The left arm of a toy robot swings at the shoulder and carries a toy tool. Depths are measured outward from the torso's flat seat, 24 mm across, round the pivot's axis.
- Axle: a 19 mm journal, fixed. Its 23.5 mm head has its underside at 31.5 mm and must be reached by a driver.
- Two sprung teeth on the torso stand opposite each other, with their crests 12.25 mm from the axis. They end at 18 mm, on flat leaves, 10 mm wide, that fill the radii from 13.1 mm to 15.6 mm at their corners and need 1 mm more to bend. The arm must click in them every 10°.
- Apart from its hub, the arm stays beyond 6 mm of depth.
- Tool: 50 g, with a handle up to 22 x 12 mm, held square to both forearm and pivot.
- Fingertips no more than 115 mm from the axis.
- The child chews it and hangs on it. 100,000 a year.

I make the arm as one rigid PP shell with 2 mm walls, bent at the elbow and cored from the torso's side. The mould then needs only two plates.

The hub runs 31 mm along the journal, which leaves 0.5 mm of end play under the screw's head, so swinging can't undo the screw. The bore is 19.4 mm at the screw's head and widens with its draft to 20 mm at the torso's seat. The head sits in a pocket 26.5 mm wide and 9.5 mm deep. Round the hub stand 36 ridges, 0.9 mm high, with a lead-in so that the arm pushes home between the teeth.

The fist is the awkward part, since a hole through it would normally need a slide. I leave the grip open toward the torso and bridge it with a thumb whose underside lies 1 mm above the fist's top face. The core can then form the grip under the thumb and draw straight out. The grip is 15 mm deep and about 26 mm wide, enough for the handle.

CAD program (build123d, mm):

```python
"""Left arm, about its pivot: X along the forearm, Z up across it, Y outward. Depths here count from the sleeve's inner rim (Y = 0),
which lies 7 mm outward of the torso's seat."""

import math
from functools import cache
from build123d import *

DRAFT, BORE_DRAFT = 1, 0.6
LEAD_IN = 0.6
JOURNAL_D = 19
JOURNAL_PLAY = 0.4
ARM_SEAT_Y = 59
ARM_Y, ARM_PARTING, ARM_WALL = 66, 4, 2
SLEEVE_R, SLEEVE_HEM, SLEEVE_W, SLEEVE_DEPTH, SLEEVE_EDGE, SLEEVE_LEAN = 19, -20.5, 58, 33.5, 2.5, 11
POCKET_D, POCKET_DEPTH, POCKET_EDGE = 26.5, 9.5, 1
ARM_HUB_D = 23.6
FLUTES, FLUTE_R, FLUTE_DEPTH, FLUTE_LAND, FLUTE_START = 36, 12.1, 0.9, 0.2, 7  # round the hub; they hold a tool in spite of its play
FOREARM_DEPTH, FOREARM_EDGE, ELBOW_R = 26.5, 2, 22
UPPER_ARM = (-24.5, 20)  # its back and front along the hem
ELBOW_X, FOREARM_Z = -44.5, (-66, -36)
CUFF_X, CUFF_Z, CUFF_DEPTH, CUFF_EDGE = (29.5, 40.5), (-71, -31.5), (0, 35.5), 3.9
HAND_X, HAND_Z, HAND_DEPTH, HAND_EDGE = (40, 78), (-68.5, -32), (2, 38.5), 2.8
HAND_WALL, HAND_BACK = 1.7, 2.6  # round the screw's pocket, and under the knuckles
WRIST_X, WRIST_Z, WRIST_DEPTH = (33, 47), (-67, -33.5), 33.5
GRIP_X, GRIP_DEPTH, GRIP_DRAFT, GRIP_R, GRIP_EDGE = (46, 74.3), 28.5, 2.5, 2.5, 1.4
THUMB_H, THUMB_T, THUMB_DEPTH, THUMB_SLOPE, THUMB_ROOT_R = 3.8, 2.8, 13.5, 65, 1.5
FINGERS, FINGER_TIP, KNUCKLE_W, KNUCKLE_DEPTH, KNUCKLE_L, KNUCKLE_SLOPE = 4, 6, 4.4, 1.4, 9.5, 30  # past the knuckles
RIGHT_ARM = 27
SLEEVE = Rot(0, SLEEVE_LEAN, 0)


def tan(degrees):
    return math.tan(math.radians(degrees))


def end_edges(part, axis, which=-1):
    """The outline of the last (or first) face along an axis."""
    return part.faces().sort_by(axis)[which].outer_wire().edges()


def turned(*profile):
    """A solid about Z through points (r, z), closed along the axis."""
    with BuildPart() as solid:
        with BuildSketch(Plane.YZ):
            Polygon((0, profile[0][1]), *profile, (0, profile[-1][1]), align=None)
        revolve(axis=Axis.Z)
    return solid.part


def tapered(d, z0, z1, draft=DRAFT):
    """A round boss or pin, d across at z0, that narrows toward z1."""
    return turned((d / 2, z0), (d / 2 - abs(z1 - z0) * tan(draft), z1))


def lead_in(d, z):
    """The chamfer at the mouth of a hole that goes down from z."""
    return turned((d / 2 + LEAD_IN + 0.5, z + 0.5), (d / 2 - 0.5, z - LEAD_IN - 0.5))


def in_sleeve(x, z):
    spot = (SLEEVE * Pos(x, 0, z)).position
    return spot.X, spot.Z


def sleeve_outline(inset=0.0):
    """A bell: round over the shoulder, flaring to a straight hem."""
    corner = Vector(SLEEVE_W / 2, SLEEVE_HEM)
    lean = math.atan2(corner.Y, corner.X) + math.acos(SLEEVE_R / corner.length)
    r, hem = SLEEVE_R - inset, SLEEVE_HEM + inset
    x, z = r * math.cos(lean), r * math.sin(lean)
    half = x + (z - hem) * math.tan(lean)
    with BuildSketch(Plane.XZ) as outline:
        with BuildLine():
            Polyline((-x, z), (-half, hem), (half, hem), (x, z))
            ThreePointArc((x, z), (0, r), (-x, z))
        make_face()
        fillet(outline.vertices().group_by(Axis.Y)[0], max(SLEEVE_EDGE + 0.7 - inset, 1.3))
    return SLEEVE * outline.sketch


def forearm_outline(inset=0.0):
    """From inside the sleeve round the elbow to inside the cuff."""
    top = SLEEVE_HEM + 2 + 3 * inset
    back, front = in_sleeve(UPPER_ARM[0] + 1.5 * inset, top), in_sleeve(UPPER_ARM[1] - inset, top)
    low, high, wrist = FOREARM_Z[0] + inset, FOREARM_Z[1] - inset, CUFF_X[1] - 2
    crook, elbow = (front[0] - (front[1] - high) * tan(SLEEVE_LEAN), high), (ELBOW_X + inset, low)
    ends = [back, (wrist, low), (wrist, high), front]
    with BuildSketch(Plane.XZ) as outline:
        Polygon(ends[0], elbow, ends[1], ends[2], crook, ends[3], align=None)
        for corner, radius in ((elbow, ELBOW_R - inset), (crook, 1.5 + inset), *((end, FOREARM_EDGE + 0.6) for end in ends)):
            fillet(outline.vertices().sort_by_distance((*corner, 0))[0], radius)
    return outline.sketch


def hand_outline(x, z, radius, inset=0.0):
    with BuildSketch(Plane.XZ) as outline:
        with Locations((sum(x) / 2, sum(z) / 2)):
            RectangleRounded(x[1] - x[0] - 2 * inset, z[1] - z[0] - 2 * inset, max(radius + 0.7 - inset, 1.3))
    return outline.sketch


def arm_block(outline, depths, inner_edge, outer_edge):
    """An outline drawn both ways from the arm's parting, with draft and rounded edges."""
    widest = max(depths[0], ARM_PARTING)
    with BuildPart() as block:
        extrude(Pos(0, widest, 0) * outline, amount=depths[1] - widest, dir=(0, 1, 0), taper=DRAFT)
        fillet(end_edges(block, Axis.Y), outer_edge)
        if depths[0] < widest:
            extrude(Pos(0, widest, 0) * outline, amount=widest - depths[0], dir=(0, -1, 0), taper=DRAFT)
        if inner_edge:
            fillet(end_edges(block, Axis.Y, 0), inner_edge)
    return block.part


def hand_lean(y):
    """What draft takes off each side of the fist at the depth y."""
    return (y - HAND_DEPTH[0]) * tan(BORE_DRAFT)


def hand_slab(low, top):
    """All that lies between two heights of the fist, which close in with its draft."""
    far = HAND_DEPTH[1] + 2
    with BuildPart() as slab:
        with BuildSketch(Plane.YZ):
            Polygon((-2, low + hand_lean(-2)), (far, low + hand_lean(far)), (far, top - hand_lean(far)), (-2, top - hand_lean(-2)), align=None)
        extrude(amount=2 * HAND_X[1])
    return slab.part


def hand_plan(x, depth, radius=0.0, near_draft=GRIP_DRAFT):
    """A plan under the fist, open toward the torso, that narrows with its draft up to depth."""
    with BuildSketch(Plane.XY.offset(HAND_Z[0] - 2)) as plan:
        Polygon((x[0], 0), (x[1], 0), (x[1] - depth * tan(GRIP_DRAFT), depth), (x[0] + depth * tan(near_draft), depth), align=None)
        if radius:
            fillet(plan.vertices().group_by(Axis.Y)[-1], radius)
    return plan.sketch


@cache
def arm_room(inset):
    """Sleeve, forearm, cuff, wrist, fist and the ball of the thumb are cored from the side that faces the torso"""
    thinner, (low, top) = ARM_WALL - inset, HAND_Z
    ball = hand_outline((HAND_X[0] + 0.5, GRIP_X[0] + 6), (top - 8, top + THUMB_H - 1), HAND_EDGE, inset)
    with BuildPart() as room:
        extrude(hand_plan((HAND_X[0] + inset, GRIP_X[1] + thinner), HAND_DEPTH[1] - HAND_BACK + thinner, 0, DRAFT), amount=-low)
        add(hand_slab(low + inset, top - inset), mode=Mode.INTERSECT)
        fillet([e for e in room.edges() if e.center().Y > 1], 0.6)
        for outline, depth in ((sleeve_outline(inset), SLEEVE_DEPTH), (forearm_outline(inset), FOREARM_DEPTH),
                               (hand_outline(CUFF_X, CUFF_Z, CUFF_EDGE, inset), CUFF_DEPTH[1]),
                               (hand_outline(WRIST_X, WRIST_Z, HAND_EDGE, inset), WRIST_DEPTH), (ball, THUMB_DEPTH - 1)):
            add(arm_block(outline, (ARM_PARTING, depth - inset), 0, 0.6))
            extrude(Pos(0, ARM_PARTING, 0) * outline, amount=ARM_PARTING + 1, dir=(0, -1, 0), taper=-BORE_DRAFT)
    return room.part


@cache
def grip():
    """The hole through the fist that takes a tool's handle, rounded at both mouths. Under the thumb it lies open toward the torso,
    past the round fingertips, so that the mould's core draws out of it without a slide."""
    (low, top), (near, far), flare = HAND_Z, GRIP_X, 0.8 * GRIP_EDGE
    tip = (HAND_X[1] - far) / 2 + 0.1
    with BuildPart() as walls:
        add(hand_slab(low - 0.05, top + 0.05))
        extrude(hand_plan(GRIP_X, GRIP_DEPTH, GRIP_R), amount=-low, mode=Mode.SUBTRACT)
        fillet([e for e in walls.edges(Select.NEW) if e.center().Y > 1], GRIP_EDGE)
    with BuildPart() as hole:
        extrude(hand_plan((near - flare, far + flare), GRIP_DEPTH + flare, GRIP_R + flare), amount=-low)
        add(walls.part, mode=Mode.SUBTRACT)
        with BuildSketch(Plane.XY.offset(low - 2)):
            with Locations(((far + HAND_X[1]) / 2 - (FINGER_TIP + tip) * tan(GRIP_DRAFT), FINGER_TIP + tip)):
                Rectangle(4 * tip, FINGER_TIP + tip, align=(Align.CENTER, Align.MAX))
                Circle(tip, mode=Mode.SUBTRACT)
        extrude(amount=-low)
        add(hand_slab(low - 1, top + THUMB_H - THUMB_T), mode=Mode.INTERSECT)
    return hole.part


def knuckle_groove():
    """A round-shouldered groove between two fingers: it sinks into the back of the hand, and runs round the knuckles to the tips."""
    back, half = HAND_DEPTH[1], KNUCKLE_W / 2
    knuckle, sunk = (HAND_X[1] - back * tan(GRIP_DRAFT), back), (HAND_X[1] - KNUCKLE_L, back)
    start = (sunk[0] - 3 * KNUCKLE_DEPTH, back + 3 * KNUCKLE_DEPTH * tan(KNUCKLE_SLOPE))
    with BuildPart() as groove:
        with BuildLine() as path:
            Polyline((HAND_X[1], 0), knuckle, sunk, start)
            for corner, radius in ((knuckle, HAND_EDGE), (sunk, KNUCKLE_L / 2)):
                fillet(path.vertices().sort_by_distance(corner)[0], radius)
        with BuildSketch(Plane(path.line @ 0, x_dir=(0, 0, 1), z_dir=path.line % 0)) as section:
            side = ((half + 1, 0.8), (half + 1, 0.2), (half - 0.7, -0.25))
            Polygon(*side, (0, -KNUCKLE_DEPTH - 0.4), *[(-z, high) for z, high in reversed(side)], align=None)
            fillet([v for v in section.vertices() if v.Y < 0], 1.2)
        sweep()
    return groove.part


def hand():
    """A fist with all its edges round. The thumb swells out of its top, from the heel across to the first finger."""
    (low, top), (inner, back) = HAND_Z, HAND_DEPTH
    foot, crest = THUMB_DEPTH + (THUMB_H - THUMB_T) / tan(THUMB_SLOPE), THUMB_DEPTH - THUMB_T / tan(THUMB_SLOPE)
    with BuildPart() as fist:
        with BuildSketch(Plane.YZ) as side:
            Polygon((inner, low), (back, low + hand_lean(back)), (back, top - hand_lean(back)), (foot, top - hand_lean(foot)),
                    (crest, top + THUMB_H - hand_lean(crest)), (inner, top + THUMB_H), align=None)
            fillet([v for v in side.vertices() if abs(v.X - back) < 0.01 or abs(v.X - crest) < 0.01], HAND_EDGE + 0.4)
            fillet(side.vertices().sort_by_distance((foot, top, 0))[0], THUMB_ROOT_R)
        extrude(amount=2 * HAND_X[1])
        extrude(hand_plan(HAND_X, back + 1, 0, BORE_DRAFT), amount=-low, mode=Mode.INTERSECT)
        fillet([e for e in end_edges(fist, Axis.X, 0) + end_edges(fist, Axis.X) if e.center().Y > inner + 0.1], HAND_EDGE)
        fillet(end_edges(fist, Axis.Y, 0), ARM_PARTING - inner - 0.1)
        add(arm_block(hand_outline(WRIST_X, WRIST_Z, HAND_EDGE), (ARM_PARTING, WRIST_DEPTH), 0, 1))
        add(grip(), mode=Mode.SUBTRACT)
        with Locations(*[(0, 0, low + k * (top - low) / FINGERS) for k in range(1, FINGERS)]):
            add(knuckle_groove(), mode=Mode.SUBTRACT)
    return fist.part


def flutes():
    """The fluted length of the hub, along Z from the sleeve's inner rim, with a lead-in for the pawls"""
    end, land = SLEEVE_DEPTH - POCKET_DEPTH - ARM_WALL + 0.5, math.degrees(FLUTE_LAND / 2 / (FLUTE_R + FLUTE_DEPTH))
    tooth = ((0, 0), (FLUTE_DEPTH, 180 / FLUTES - land), (FLUTE_DEPTH, 180 / FLUTES + land))
    with BuildPart() as ring:
        for z in (FLUTE_START - 1.5, end):
            r = FLUTE_R + (z - FLUTE_START) * tan(BORE_DRAFT)
            with BuildSketch(Plane.XY.offset(z)):
                Polygon(*[Vector(r + high, 0).rotate(Axis.Z, RIGHT_ARM + 360 * k / FLUTES + turn) for k in range(FLUTES) for high, turn in tooth],
                        align=None)
        loft(ruled=True)
        add(turned((FLUTE_R - 0.8, FLUTE_START - 1.5), (FLUTE_R + 2 * FLUTE_DEPTH, FLUTE_START + 0.6), (FLUTE_R + 2 * FLUTE_DEPTH, end)),
            mode=Mode.INTERSECT)
    return ring.part


@cache
def make_left_arm():
    floor, seat = SLEEVE_DEPTH - POCKET_DEPTH, ARM_SEAT_Y - ARM_Y
    bore, under = (JOURNAL_D + JOURNAL_PLAY) / 2, floor - ARM_WALL
    with BuildPart() as arm:
        add(arm_block(sleeve_outline(), (0, SLEEVE_DEPTH), 0, SLEEVE_EDGE))
        add(arm_block(forearm_outline(), (ARM_PARTING, FOREARM_DEPTH), 0, FOREARM_EDGE))
        add(arm_block(hand_outline(CUFF_X, CUFF_Z, CUFF_EDGE), CUFF_DEPTH, CUFF_EDGE, CUFF_EDGE))
        add(hand())
        add(arm_room(ARM_WALL), mode=Mode.SUBTRACT)
        with Locations(Rot(-90, 0, 0)):
            add(tapered(POCKET_D + 2 * HAND_WALL, SLEEVE_DEPTH - 1, under))
            add([tapered(ARM_HUB_D, under + 1, seat, BORE_DRAFT), flutes()])
            add(tapered(POCKET_D, SLEEVE_DEPTH + 0.1, floor), mode=Mode.SUBTRACT)
            add(tapered(2 * bore, floor + 0.1, seat - 0.1, -BORE_DRAFT), mode=Mode.SUBTRACT)
            add(lead_in(2 * bore, floor), mode=Mode.SUBTRACT)
        mouth = [e for e in arm.edges().filter_by(GeomType.CIRCLE) if abs(e.radius - POCKET_D / 2) < 0.05]
        fillet(mouth, POCKET_EDGE)
    return arm.part


result = make_left_arm()
```
